Inside a robot's upper arm, a shaft turns the forearm about the arm's length, and its two bearings need a housing. They are 15 × 28 × 7 mm with a 4 mm spacer between them on the shaft. Lengths count from the outer face of the first bearing, on the servo's side. Beyond the second bearing, at 18 mm, a spacer of 18.2 mm diameter turns with the shaft, and at 22 mm a turning fork begins. Two arm plates, 34 mm apart, enclose the housing; each has 3.4 mm holes 18.5 mm to either side of the shaft's axis, at 10 mm. If the hand is blocked, the elbow drive bends the shaft with 5.9 N m. The joint must not rattle. Output is 120 a year.

The two bearings sit 11 mm apart between centres, so 5.9 N m loads each with about 540 N. That is light for the bearings, but their seats must lie exactly in line. Both therefore share one bore, made in one setting: 28 mm less 0.015, for a light press, and 18 mm deep.

A lip 2 mm thick and 1.5 mm wide at the far end stops the outer rings. It leaves 25 mm open, well clear of the turning spacer. The block is 20 mm long, 2 mm short of the fork.

It is milled from 6061-T6, 34 mm thick to fill the gap between the plates and 46 mm wide. That width puts the four M3 holes beside the bore, with 3 mm of metal outside the thread and about 5 mm toward the bore. The worst-placed screw takes about 120 N.

The model, in build123d:

```python
"""Twist block."""

from build123d import *

MID = (34, 16, 32, 40, 28.5)
SEAT_L = 18
LIP = 2
LIP_W = 1.5
SEAT_GRIP = 0.015
TWIST_BLOCK_W = 46
TWIST_BOLT_Y = 18.5
Y = Vector(0, 1, 0)
Z = Vector(0, 0, 1)


def at(origin, z=Z, x=None):
    """A place with its z and x axes along the given ways."""
    return Plane(origin, x_dir=x, z_dir=z).location


def bores(d, mouths, depth, point=False):
    """Holes that go in against the z axis of each place; a blind one may end in the drill's point."""
    hole = Solid.make_cylinder(d / 2, depth, Plane(Z * -depth))
    if point:
        hole += Solid.make_cone(d * 0.4, 0, d * 0.24, Plane(Z * -depth, z_dir=-Z))
    return [place * hole for place in mouths]


BEARINGS = {"625": (5, 16, 5), "6002": (15, 32, 9), "6902": (15, 28, 7), "6805": (25, 37, 7)}


def turned(*profile):
    """A body of revolution about z, through (radius, z)."""
    return Solid.revolve(Face(Wire.make_polygon([(r, 0, z) for r, z in profile])), 360, Axis.Z)


def bearing_block(outline, bearing, depth=SEAT_L):
    """A housing for a pair of bearings: the seat opens at z = 0, and a lip closes its far end."""
    r = (BEARINGS[bearing][1] - SEAT_GRIP) / 2
    with BuildPart() as housing:
        extrude(outline, depth + LIP)
        add(turned((0, 0), (r + 0.4, 0), (r, 0.4), (r, depth), (r - LIP_W, depth), (r - LIP_W, depth + LIP), (0, depth + LIP)), mode=Mode.SUBTRACT)
    return housing.part


TWIST_BLOCK_TAPS = [at((t * TWIST_BOLT_Y, s * MID[0] / 2, (SEAT_L + LIP) / 2), Y * s) for s in (1, -1) for t in (1, -1)]


def twist_block_outline():
    with BuildSketch() as outline:
        RectangleRounded(TWIST_BLOCK_W, MID[0], 1.5)
    return outline.sketch


with BuildPart() as housing:
    add(bearing_block(twist_block_outline(), "6902"))
    add(bores(3, TWIST_BLOCK_TAPS, 8, point=True), mode=Mode.SUBTRACT)

result = housing.part
```
